Design the piece that joins a 60 mm square servo motor to the aluminium cover of a belt case and lets the belt be tightened. Measure from the motor's axis, with x pointing away from the driven pulley. The cover has M5 threads at (-46, ±20) and (36, 0) mm, given for the middle of the motor's 3 mm travel along x. The motor has a 50 mm spigot 3 mm high, a 7 mm flange and four M5 screws on a 70 mm circle at 45°. It weighs 1.7 kg, gives up to 3.8 N m, and the belt pulls with up to 200 N. Exposed to spatter; 200 a year.

The motor has to slide and then stay put, so the piece is a flat plate with three slots, each 5.5 mm wide with 3 mm of travel along x. I make it of 6 mm S235. The motor's M5 × 12 screws pass its flange and get 5 mm of thread, which steel holds well at this diameter, and the slot edges don't dent under the screw heads.

A 50.3 mm hole centres the spigot, which is shorter than the plate is thick and so doesn't touch the cover. The outline is only as large as the screws ask, about 98 × 62 mm, and narrows to a single slot on the far side. Two slots on the near side and one beyond give a wide three-point hold against the belt's pull.

Laser cutting makes outline, hole and slots in one go; the four threads are tapped in a jig. It is tumbled, as hands reach it, and blackened.

The model, in FreeCAD:

```python
"""Roll motor plate."""

import math
import FreeCAD as App
import Part
from FreeCAD import Vector

CLEAR = {3: 3.4, 4: 4.5, 5: 5.5, 6: 6.6, 8: 9, 10: 11, 12: 13.5, 16: 18}


def polar(radius, angle):
    return radius * math.cos(math.radians(angle)), radius * math.sin(math.radians(angle))


def ring(circle, count, start=0):
    return [polar(circle / 2, start + 360 * k / count) for k in range(count)]


def slot(u, v, width, travel):
    return [(u + travel / 2, v, width / 2), (u - travel / 2, v, width / 2)]


def arcs(circles):
    """Start, middle and end of the arc on each circle, where a taut band runs anticlockwise round them all."""
    normals = [math.atan2(b[1] - a[1], b[0] - a[0]) - math.acos((a[2] - b[2]) / math.dist(a[:2], b[:2]))
               for a, b in zip(circles, circles[1:] + circles[:1])]
    found = []
    for (u, v, radius), arrive, leave in zip(circles, normals[-1:] + normals[:-1], normals):
        sweep = (leave - arrive) % math.tau
        found.append([Vector(u + radius * math.cos(t), v + radius * math.sin(t), 0)
                      for t in (arrive, arrive + sweep / 2, arrive + sweep)])
    return found


def outline(circles):
    bends, edges = arcs(circles), []
    for bend, following in zip(bends, bends[1:] + bends[:1]):
        edges += [Part.Arc(*bend).toShape(), Part.LineSegment(bend[2], following[0]).toShape()]
    return Part.Face(Part.Wire(edges))


ROLL_SERVO_SPIGOT, ROLL_SERVO_CIRCLE, ROLL_SERVO_SCREW = 50, 70, 5

BELT_TRAVEL = 3
ROLL_PLATE_THICKNESS, ROLL_PLATE_SCREWS = 6, [(-46, 20), (-46, -20), (36, 0)]
ROLL_PLATE = [(-50, -26, 5), (25, -25, 6), (36, 0, 7), (25, 25, 6), (-50, 26, 5)]

up = Vector(0, 0, ROLL_PLATE_THICKNESS)
plate = outline(ROLL_PLATE).extrude(up)

openings = [Part.makeCylinder(ROLL_SERVO_SPIGOT / 2 + 0.15, ROLL_PLATE_THICKNESS)]
openings += [outline(slot(u, v, CLEAR[5], BELT_TRAVEL)).extrude(up) for u, v in ROLL_PLATE_SCREWS]

# motor screws
holes = [Part.makeCylinder(ROLL_SERVO_SCREW / 2, ROLL_PLATE_THICKNESS, Vector(x, y, 0))
         for x, y in ring(ROLL_SERVO_CIRCLE, 4, 45)]

result = plate.cut(openings + holes)
Part.show(result)
```
